A robot's forearm is a welded box of 6 mm steel, 158 mm wide inside, whose top and bottom strips draw together toward the wrist. Its sides have long windows with 112 mm of solid plate between two of them, and there the box needs a part that keeps it square. At the narrower face of that part the clear height is 173.2 mm. When the waist brakes, the load under the wrist twists the box with about 0.8 kN m. Build rate: 60 a year, one in each.

Twist tries to push the box's section into a lozenge, and a plate across it stops that. The forces are small: 0.8 kN m round a box about 164 by 179 mm gives 14 N/mm of shear flow. Plate of 6 mm, the same as the walls, is ample and welds evenly to them. S355 matches the box.

The blank is 158 mm wide, to touch both sides, and 173.0 mm high, which leaves 0.1 mm at each strip on the narrow face. As the strips taper, the other face has slightly more, so square laser-cut edges will do.

The corners are cut off by 10 mm, so that this plate's welds don't run into the seams along the box. A 70 mm hole in the middle takes off 0.18 kg.

The part in FreeCAD (millimetres):

```python
"""Bulkhead."""

import FreeCAD as App
import Part
from FreeCAD import Vector

LONG = 1200
WALL = 6
FOREARM_Y = 79
FOREARM_TOP = [(LONG, 64), (80, 122), (-140, 103)]
FOREARM_BOTTOM = [(-170, -112), (20, -118), (500, -84), (LONG, -64)]
BULKHEAD_AT = 486


def height_at(line, x):
    """The height of a polyline at x."""
    (x0, y0), (x1, y1) = next((a, b) for a, b in zip(line, line[1:]) if min(a[0], b[0]) <= x <= max(a[0], b[0]))
    return y0 + (y1 - y0) * (x - x0) / (x1 - x0)


low, high = height_at(FOREARM_BOTTOM, BULKHEAD_AT + WALL) + WALL + 0.1, height_at(FOREARM_TOP, BULKHEAD_AT + WALL) - WALL - 0.1
chamfer = 10
points = [
    Vector(low + chamfer, -FOREARM_Y, 0),
    Vector(high - chamfer, -FOREARM_Y, 0),
    Vector(high, -FOREARM_Y + chamfer, 0),
    Vector(high, FOREARM_Y - chamfer, 0),
    Vector(high - chamfer, FOREARM_Y, 0),
    Vector(low + chamfer, FOREARM_Y, 0),
    Vector(low, FOREARM_Y - chamfer, 0),
    Vector(low, -FOREARM_Y + chamfer, 0),
]
plate = Part.Face(Part.makePolygon(points + points[:1])).extrude(Vector(0, 0, WALL))
hole = Part.makeCylinder(35, WALL + 2, Vector((low + high) / 2, 0, -1))

result = plate.cut(hole)
Part.show(result)
```
